A foam wheel 104 mm across and 20 mm wide spins at 4,500 rpm in a ball launcher, and this cover keeps fingers and hair off it, yet comes off by hand when the foam is changed. With the wheel's centre as datum and z toward the motor, it fits over a carrier's round lip of 53.7 mm radius from z 10.7 to 14.5, which has a bead out to 54.25 mm at z 12.3 over 110° on the side away from the ball, and two keys 5 mm wide out to 54.7 mm, at right angles to the line from the wheel's axis to the ball. Screw heads on the wheel reach z -14, the ball passes 69.5 mm from the axis and needs 40 mm free round its path, and carriers come in both hands; 9,000 a year.

ABS is tough and springs enough to snap over the bead, so no screws are needed. The cup is 112 mm across and 35.5 mm deep, with a 2 mm floor whose inner face lies at z -19, 5 mm clear of the screw heads.

Inside the rim a groove over 114° takes the bead with 0.1 mm to spare. Two slots 5.3 mm wide slide over the keys and stop the cup from turning. A small lead-in at the mouth helps it on.

The cup has to pull off by hand, and at a friction of 0.3 any holding face under 17° from square to the pull locks; a steep groove of 15° would miss that by 2°. So the groove's face next to the mouth slopes at 45°, from 54.35 mm radius at z 12.55 to 53.7 mm at z 13.2. The carrier's designer is asked for the same slope on the bead, from 54.25 mm at z 12.5 to 53.7 mm at z 13.05; at its 13° only the bead's edge would bear on the groove, and wear it. The cup then peels off when pulled at its open side, and the same slope lets the moulding strip off its core.

The side toward the ball is cut off by a plane about 19 mm from the wheel's axis, which leaves some 50 mm to the ball's axis. The plane leans 3° so that the mould's halves can shut on each other there. The cup is symmetrical about the line to the ball, so one mould serves both hands of carrier. The outer edge is well rounded for the hand.

Toward the ball the wheel stays bare: it stands 33 mm out of the cup, and fingers and hair can still reach it there. The wheel has to meet the ball, so the cup can't close this side. Its floor therefore carries a warning on the outside, 40 mm across, pad-printed in yellow two-part ink: a warning triangle, and under it "Keep hands and hair away. Unplug the launcher before reaching in." Raised letters in the same black ABS would hardly show. The print is one more step after moulding, and it only warns: the bare side stays within reach.

The model, in CadQuery:

```python
"""Guard cup."""

import math
import cadquery as cq

DRAFT, SHUT_OFF = 1, 3  # an edge along which a mould's halves shut on each other leans 3 degrees
GUARD_R = 56
GUARD_BACK = -21  # the floor's outer face, which carries the printed warning
GUARD_SEAM = 14.5
GUARD_WALL = 2
GUARD_EDGE = 4.5
CUP_CUT = 19
LIP_L, LIP_R, BARB, SNAP_ARC, KEY_W, KEY_OUT = 3.8, 53.7, 0.55, 110, 5, 1  # the cup snaps over this lip and its two keys


def tan(degrees):
    return math.tan(math.radians(degrees))


def cup_edge(z):
    return CUP_CUT + z * tan(SHUT_OFF), z


lean, inner, floor = (GUARD_SEAM - GUARD_BACK) * tan(DRAFT), LIP_R + 0.05, GUARD_BACK + GUARD_WALL
lip_z = GUARD_SEAM - LIP_L

cup = (
    cq.Workplane("XZ")
    .polyline([
        (0, GUARD_BACK),
        (GUARD_R - lean, GUARD_BACK),
        (GUARD_R, GUARD_SEAM),
        (inner + 0.4, GUARD_SEAM),
        (inner, GUARD_SEAM - 0.6),
        (inner - lean, floor),
        (0, floor),
    ])
    .close()
    .revolve(360, (0, 0), (0, 1))
)
cup = cup.faces("<Z").edges().fillet(GUARD_EDGE + 1)
cup = cup.edges().filter(lambda e: abs(e.Center().z - floor) < 0.01).fillet(GUARD_EDGE - 1)

# slopes at 45 degrees next to the mouth, so that the cup pulls off by hand
snap_arc = SNAP_ARC + 4
snap_ring = (
    cq.Workplane("XZ")
    .polyline([
        (LIP_R - 0.3, lip_z),
        (LIP_R + BARB + 0.1, lip_z + 1.2),
        (LIP_R + BARB + 0.1, lip_z + 1.85),
        (LIP_R - 0.3, lip_z + 2.8),
    ])
    .close()
    .revolve(snap_arc, (0, 0), (0, 1))
    .rotate((0, 0, 0), (0, 0, 1), 180 - snap_arc / 2)
)

key_w, key_l = KEY_W + 0.3, 2 * (LIP_R + KEY_OUT + 0.15)
key_depth = GUARD_SEAM - (lip_z + 0.5)
less = key_depth * tan(2)
keys = (
    cq.Workplane("XY", origin=(0, 0, GUARD_SEAM))
    .rect(key_w, key_l)
    .workplane(offset=-key_depth)
    .rect(key_w - 2 * less, key_l - 2 * less)
    .loft(ruled=True)
)

opening = (
    cq.Workplane("XZ")
    .polyline([
        cup_edge(GUARD_SEAM + 1),
        cup_edge(GUARD_BACK - 1),
        (GUARD_R + 1, GUARD_BACK - 1),
        (GUARD_R + 1, GUARD_SEAM + 1),
    ])
    .close()
    .extrude(GUARD_R + 1, both=True)
)

result = cup.cut(snap_ring).cut(keys).cut(opening)
```
